- The face of a small rolling robot: two round, see-through eyes that look along -Y. It also joins the head to the neck.
- It rides high above the axle of a balanced toy, so it may weigh 0.75 g at most.
- Datum: midway between the eyes, z up.
- Around it goes a sleeve, open front and back, y = ±8.1. Inside it is 7.9 mm high with round ends centred at x = ±7.9. Its 0.6 mm flats spring a little. It must not rattle.
- From below comes the neck, whose shoulder stops at z = -3.95. Above it stands a fork, 2.5 mm wide in x and 4.5 mm deep in y. Its two prongs have square barbs that face down 6.35 mm above the shoulder and reach x = ±1.75. The tips end at 7.25 mm.
- The neck must lock for good, and refuse an upside-down face.
- Make 100 a year, without support to trim.

Mass decides the shape. A solid slot-shaped body with two 6.5 mm eye bores would weigh 1.5 g in ABS, twice the allowance. I keep 0.6 mm skins front and back, a 0.5 mm tube round each eye, and a post in the middle for the neck, tied to the skins by thin ribs. That comes to about 0.6 g. The sleeve hides the open part.

The body is 7.5 mm high, 0.2 mm clear of the sleeve on each side, so it slides in easily. Only the post rises to the full 7.9 mm, with the ribs ramping up to it, and touches the springy flats, which stops the rattle.

The socket gives the fork 0.1 mm a side. Its ledges lie 6.2 mm up, 0.15 mm below the barbs, at the foot of windows through the post's sides. A roof of about 0.5 mm closes the top, so the neck cannot enter from there.

It prints with its front on the bed and the eyes upright, so they come out round.

The part in FreeCAD (millimetres):

```python
"""Face insert. The insert with the two eyes. The origin is midway between the eyes, which look along -Y."""

import math
import FreeCAD as App
import Part
from FreeCAD import Vector

BARB_LAND = 0.2  # the flat tip of every barb
BARB_RAMP = 30  # degrees, the lead-in of every barb
ARM_W = 4.5
FORK_PLAY = 0.1  # a side; the prongs are splayed to take it up
FORK_CATCH = 0.4  # each barb
LEDGE_PLAY = 0.15  # behind the barbs, so that they are sure to click
NECK_FORK_W = 2.5
NECK_REACH = 6.2  # from the shoulder to the ledges; it leaves the socket a roof one line thick
HEAD_H = 9.1
HEAD_DEPTH = 16.2  # 54 layers of 0.3
HEAD_WALL = 0.6
FACE_PLAY = 0.2  # a side
FACE_RECESS = 0.5  # front and back
FACE_SKIN = 0.6  # front, back and the socket's two ends
FACE_RIB = 0.5
FACE_LEAD_IN = 0.3
SOCKET_WALL = 1  # under the barbs
EYE_D = 6.5
EYE_PITCH = 15.8
SLEEVE_ROOM = HEAD_H - 2 * HEAD_WALL
FACE_H = SLEEVE_ROOM - 2 * FACE_PLAY
FACE_DEPTH = HEAD_DEPTH - 2 * FACE_RECESS


def run(rise, angle):
    """The length of a ramp."""
    return rise / math.tan(math.radians(angle))


def fork_room(width, reach, across, preload=0):
    """The socket for the neck's fork: a throat, two square ledges, and behind them a room of that width for the barbs."""
    barb_l = BARB_LAND + run(FORK_CATCH + preload, BARB_RAMP)
    throat, room = width / 2 + FORK_PLAY, across / 2
    end = reach + barb_l + 2 * LEDGE_PLAY
    points = [(0, -throat), (reach, -throat), (reach, -room), (end, -room),
              (end, room), (reach, room), (reach, throat), (0, throat), (0, -throat)]
    return Part.Face(Part.makePolygon([Vector(x, y, 0) for x, y in points]))


inside, socket_half = FACE_DEPTH / 2 - FACE_SKIN, ARM_W / 2 + FORK_PLAY
post_x, post_y = NECK_FORK_W / 2 + FORK_PLAY + SOCKET_WALL, socket_half + FACE_SKIN
underside = App.Placement(Vector(0, -socket_half, -SLEEVE_ROOM / 2),
                          App.Rotation(Vector(0, 0, 1), Vector(1, 0, 0), Vector(0, 1, 0), "ZXY"))
socket = fork_room(NECK_FORK_W, NECK_REACH, 2 * post_x)
socket.Placement = underside

# Body, with a lead-in at the back for the sleeve
# Open between the eyes, where the sleeve covers it, which keeps the head light
barrel = Part.makeCylinder(FACE_H / 2, FACE_DEPTH, Vector(-EYE_PITCH / 2, 0, -FACE_DEPTH / 2))
barrel = barrel.rotated(Vector(0, 0, 0), Vector(1, 0, 0), 90)
plate = Part.makeBox(EYE_PITCH, FACE_SKIN, FACE_H, Vector(-EYE_PITCH / 2, inside, -FACE_H / 2))
face = barrel.multiFuse([
    barrel.rotated(Vector(0, 0, 0), Vector(0, 0, 1), 180),
    plate,
    plate.rotated(Vector(0, 0, 0), Vector(0, 0, 1), 180),
]).removeSplitter()
back_edges = [e for e in face.Edges if e.CenterOfMass.y > FACE_DEPTH / 2 - 0.001]
face = face.makeChamfer(FACE_LEAD_IN, back_edges)

# Post on two ribs, which ramp up to the sleeve's springy flats and keep it from rattling
profile = [(inside, -FACE_H / 2), (inside, FACE_H / 2), (post_y, SLEEVE_ROOM / 2), (-post_y, SLEEVE_ROOM / 2),
           (-inside, FACE_H / 2), (-inside, -FACE_H / 2), (-post_y, -SLEEVE_ROOM / 2), (post_y, -SLEEVE_ROOM / 2),
           (inside, -FACE_H / 2)]
post = Part.Face(Part.makePolygon([Vector(-post_x, y, z) for y, z in profile])).extrude(Vector(2 * post_x, 0, 0))
face = face.fuse(post).removeSplitter()
for y in (-inside, post_y):
    face = face.cut(Part.makeBox(2 * (post_x - FACE_RIB), inside - post_y, HEAD_H,
                                 Vector(FACE_RIB - post_x, y, -HEAD_H / 2)))

# Eyes
for x in (-EYE_PITCH / 2, EYE_PITCH / 2):
    face = face.cut(Part.makeCylinder(EYE_D / 2, FACE_DEPTH, Vector(x, -FACE_DEPTH / 2, 0), Vector(0, 1, 0)))

# Socket for the neck's fork, with a window for each barb; its roof refuses the neck if the face is upside down
face = face.cut(socket.extrude(Vector(0, 2 * socket_half, 0)))
mouth_edges = [e for e in face.Edges
               if e.CenterOfMass.z < -SLEEVE_ROOM / 2 + 0.001
               and abs(e.CenterOfMass.x) < post_x - 0.1
               and abs(e.CenterOfMass.y) < post_y - 0.1]
face = face.makeChamfer(FACE_LEAD_IN, mouth_edges)

result = face
Part.show(result)
```
